The trombone is nose-heavy, and a weight on the tuning slide's brace has to correct it. The weight is made as two halves, one each side of the brace; this is the half that people see.

The brace is a hollow round rod, 10 mm in diameter with a 0.5 mm wall, with 59 mm free between its end fittings. It sits 320 mm behind the player's left hand, and both halves together must give back at least 0.5 N m there. The rear half has two M4 threads, 12.5 mm either side of the rod's axis. The screws are M4 x 16 with cheese heads 7 mm wide and 2.6 mm high. A black badge, 14.7 mm across and 1 mm thick, goes in the centre.

Thumbs push beside it, so nothing may catch. It must not slip on the rod. 1,000 a year.

The pair needs 0.5 / (9.81 x 0.32) = 0.16 kg. Brass is dense and cuts freely. A disc 40.5 mm across and 10 mm thick comes to about 91 g after its cuts, so two such halves pass the target and fit the 59 mm.

The groove for the rod has a 5 mm radius but is only 4.8 mm deep. A 0.4 mm gap therefore stays between the halves, and the screws clamp the rod instead of closing face on face. The groove has the rod's own radius, which spreads the squeeze round the thin wall; the screws are tightened only until the weight holds firm.

The screws pass through 4.5 mm holes, and their heads sink into 7.5 mm counterbores 2.6 mm deep, flush with the face. The badge has a 15 mm recess, 1 mm deep, with 1.25 mm of metal left to each counterbore. The outer edge is rounded to 1 mm for the thumbs. The disc is machined, polished and nickel plated.

The part in OpenSCAD (millimetres):

```openscad
// Front weight.

$fn = 96;

EDGE = 0.3;
WEIGHT_D = 40.5;
WEIGHT_T = 10;
WEIGHT_GAP = 0.4;
WEIGHT_EDGE = 1;
BADGE_D = 15;
BADGE_T = 1;
SCREW_HEAD_L = 2.6;
SCREW_SPAN = 25;
SCREW_HOLE_D = 4.5;
SCREW_SEAT_D = 7.5;
ROD_D = 10;

eps = 0.01;

module weight_disc() {
    r = WEIGHT_D / 2;
    difference() {
        rotate_extrude($fn = 192)
            polygon(concat(
                [[0, 0], [r - 2 * EDGE, 0], [r, 2 * EDGE]],
                [for (a = [0 : 5 : 90])
                    [r - WEIGHT_EDGE + WEIGHT_EDGE * cos(a),
                     WEIGHT_T - WEIGHT_EDGE + WEIGHT_EDGE * sin(a)]],
                [[0, WEIGHT_T]]
            ));
        translate([0, 0, WEIGHT_T - BADGE_T])
            cylinder(d = BADGE_D, h = BADGE_T + eps);
    }
}

module rod() {
    translate([0, 0, -WEIGHT_GAP / 2])
        rotate([90, 0, 0])
            cylinder(d = ROD_D, h = WEIGHT_D + 2 * eps, center = true);
}

module screw_hole() {
    translate([0, 0, -eps])
        cylinder(d = SCREW_HOLE_D, h = WEIGHT_T + 2 * eps);
    translate([0, 0, WEIGHT_T - SCREW_HEAD_L])
        cylinder(d = SCREW_SEAT_D, h = SCREW_HEAD_L + eps);
}

difference() {
    weight_disc();
    rod();
    for (x = [-SCREW_SPAN / 2, SCREW_SPAN / 2])
        translate([x, 0, 0])
            screw_hole();
}
```
